Design the front band of a delivery robot's head, between the roof sheet and the overhanging cap. It also frames a signal light. Datum: the robot's middle, front toward −x, heights from the roof's top face.

- Cap's lower edge, at 36 mm up: front at x −238, 440 wide, corner radius 64.
- The body below is narrower: front at x −213, 378 wide.
- At the sides it meets the frames' raked edges, which run from x −81.5 at the roof to −88 at the cap. These edges stand from y ±191 to ±207; from there a bevel runs 28 mm back by y ±220.
- The roof has M4 threads at (−190, ±126) and (−165, ±146).
- Heads of the roof's own M4 screws, 7.6 mm across and 2.2 high, stand on it at (−135, ±167).
- A sheet mast for cameras and lamps stands at x −209, y ±84. It is lowered in after the brow.
- The light bar, 136 × 14 mm and 3 thick, sits 15 mm up in the front face and is bonded in flush.
- Indoors, wiped with cleaner. 2,000 a year.

The band has to bridge from a narrow body to a wide cap in 36 mm of height. I slope it: the front runs from x −226 at the roof to −238 at the cap, and the sides from 198 to 220 mm off the centre line. The 18° lean at the front also lets the part leave its mould freely, upright.

It is moulded in ABS with 3 mm walls, like the covers it touches; the sides, which lean more, come to 2.7 mm. At 2,000 a year the curved corners justify the mould.

The light's window crosses the mould's pull, so a slide from the front forms it. That costs more tooling, but no cutting afterwards, and the light bar gets a clean edge to bond to.

A flange at the foot rests on the roof, with four 4.5 mm screw holes at the corners. Its middle is cut away to x −212 and y ±112, which lets the mast come down behind the face. Behind x −150 the cut widens to y ±177, clear of the roof's screw heads. The rear ends follow the frames' rake with a seam of 0.5 to 1.5 mm, but only out to y ±207, where the frames' bevel starts. From 20 mm up, the side wall stands outside that line. If it ended along the rake there too, it would leave an open wedge into the head, 10 mm wide at the cap. Behind the band's end the wedge would also open upward into the hollow cap, so a rib inside the band wouldn't close it. Each side wall therefore runs on back beside the bevel: from 20.5 mm up, its end slopes from x −85 to x −68 at the cap, which leaves its inner edge at most 0.6 mm from the bevel. Outside, a groove as deep as the wall remains, 8 mm wide at the cap. Just below the slope the end stands upright for 6 mm, because a notch there would hook on the mould.

CAD program (build123d, mm):

```python
"""Brow. Here z counts from the floor: the roof's top face, from which the brief gives heights, lies at z = 783."""

import math
from functools import cache
from build123d import *

SIDES = (-1, 1)
WALL = 3
SEAM = 0.5
BODY_Y = 220
FRAME_TOP_X = -88
KNEE = (-9, 380)
CAP_FRONT = -238
CAP_FRONT_R = 64
CAP_Z = 819
BROW_FRONT, BROW_Y = -226, 198
BROW_END = (-85, -68)  # beside the frames' bevel, at its foot and at the cap
LIGHT_W, LIGHT_H, LIGHT_Z = 136, 15, 798
SHEET_T = 2
CLEAR = {3: 3.4, 4: 4.5, 5: 5.5, 6: 6.6}
ROOF_Z = 781
ROOF_TOP = ROOF_Z + SHEET_T
BROW_SCREWS = [(x, side * y) for x, y in ((-190, 126), (-165, 146)) for side in SIDES]
MAST_X = -209


def tan(degrees):
    return math.tan(math.radians(degrees))


def outline(points, radii=0, plane=Plane.XY):
    """A polygon on a plane, with one corner radius or one for each corner."""
    with BuildSketch(plane) as sketch:
        with BuildLine():
            Polyline(*points, close=True)
        make_face()
        for point, radius in zip(points, radii if isinstance(radii, list) else [radii] * len(points)):
            if radius:
                fillet(sketch.vertices().sort_by_distance((*point, 0))[0], radius)
    face = sketch.sketch.face()
    return face if face.normal_at().dot(plane.z_dir) > 0 else -face


def plan(x0, x1, y, radii, z=0):
    """A rounded rectangle at height z, from x0 to x1 and y to each side; radii is one size, or (at x0, at x1)."""
    r0, r1 = radii if isinstance(radii, tuple) else (radii, radii)
    return outline([(x0, -y), (x1, -y), (x1, y), (x0, y)], [r0, r1, r1, r0], Plane.XY.offset(z))


def side_plane(y):
    """Sketches in x and z; its normal points to -y."""
    return Plane.XZ.offset(-y)


def pin(at, along, d, length, draft=0):
    """A round pin from a point, which narrows by its draft."""
    place = Plane(origin=at, z_dir=along)
    return Solid.make_cone(d / 2, d / 2 - length * tan(draft), length, place) if draft else Solid.make_cylinder(d / 2, length, place)


def lofted(sections):
    with BuildPart() as part:
        loft(sections, ruled=True)
    return part.part


def bores(points, d, plane=Plane.XY, depth=12):
    """Cutters for holes at points of a plane, reaching to both sides of it."""
    return [pin(plane.from_local_coords((*point, -depth)), plane.z_dir, d, 2 * depth) for point in points]


@cache
def brow_form(wall):
    def section(z):
        down = (CAP_Z - z) / (CAP_Z - ROOF_TOP)
        back, narrow = BROW_FRONT - CAP_FRONT, BODY_Y - BROW_Y
        thick = wall * math.hypot(1, back / (CAP_Z - ROOF_TOP))
        return plan(CAP_FRONT + back * down + thick, -wall, BODY_Y - narrow * down - thick, (CAP_FRONT_R - back * down - thick, 0), z)

    return lofted([section(ROOF_TOP + wall), section(CAP_Z + 5 + wall)])


def leaning(x, z, degrees):
    """A face across the robot that leans back by an angle, or forward if that is negative; sketches in y and z, and its normal points out."""
    out = math.copysign(1, x)
    return Plane(origin=(x, 0, z), x_dir=(0, out, 0), z_dir=(out, 0, tan(degrees)))


BROW_LEAN = math.degrees(math.atan2(CAP_FRONT - BROW_FRONT, CAP_Z - ROOF_TOP))
LIGHT_PLANE = leaning(BROW_FRONT + (LIGHT_Z - ROOF_TOP) * tan(BROW_LEAN), LIGHT_Z, BROW_LEAN)


def brow_extent():
    """It ends along the raked edge of the side frames, and higher up runs on back beside their bevel."""
    rake = (KNEE[0] - FRAME_TOP_X) / (CAP_Z - KNEE[1])
    edge = [(FRAME_TOP_X - SEAM + (CAP_Z - z) * rake, z) for z in (ROOF_TOP - 60, ROOF_TOP + 10)]
    foot, tip = BROW_END
    edge += [(foot, ROOF_TOP + 14.5), (foot, ROOF_TOP + 20.5), (tip, CAP_Z)]  # upright below the slope, so that no notch hooks on the mould
    return Solid.extrude(outline([(-400, ROOF_TOP - 60), *edge, (-400, CAP_Z)], 0, side_plane(300)), (0, -600, 0))


def light_outline(grow, depth=0):
    return outline([(x * (LIGHT_W / 2 + grow), z * (LIGHT_H / 2 + grow)) for x, z in ((-1, -1), (1, -1), (1, 1), (-1, 1))], 6 + grow, LIGHT_PLANE.offset(depth))


def light_opening():
    """The light bar's window, as the mould's slide forms it."""
    return Solid.extrude(Pos(5, 0, 0) * light_outline(0), (-90, 0, 0))


floor = Plane.XY.offset(ROOF_TOP)
clear = [(MAST_X - 3, -112), (-150, -112), (-150, -177), (0, -177), (0, 177), (-150, 177), (-150, 112), (MAST_X - 3, 112)]
with BuildPart() as part:
    add(brow_form(0))
    add(brow_form(WALL), mode=Mode.SUBTRACT)
    add(brow_extent(), mode=Mode.INTERSECT)
    extrude(outline(clear, 6, floor), WALL + 1, both=True, mode=Mode.SUBTRACT)
    add([light_opening(), *bores(BROW_SCREWS, CLEAR[4], floor, 4)], mode=Mode.SUBTRACT)

result = part.part
```
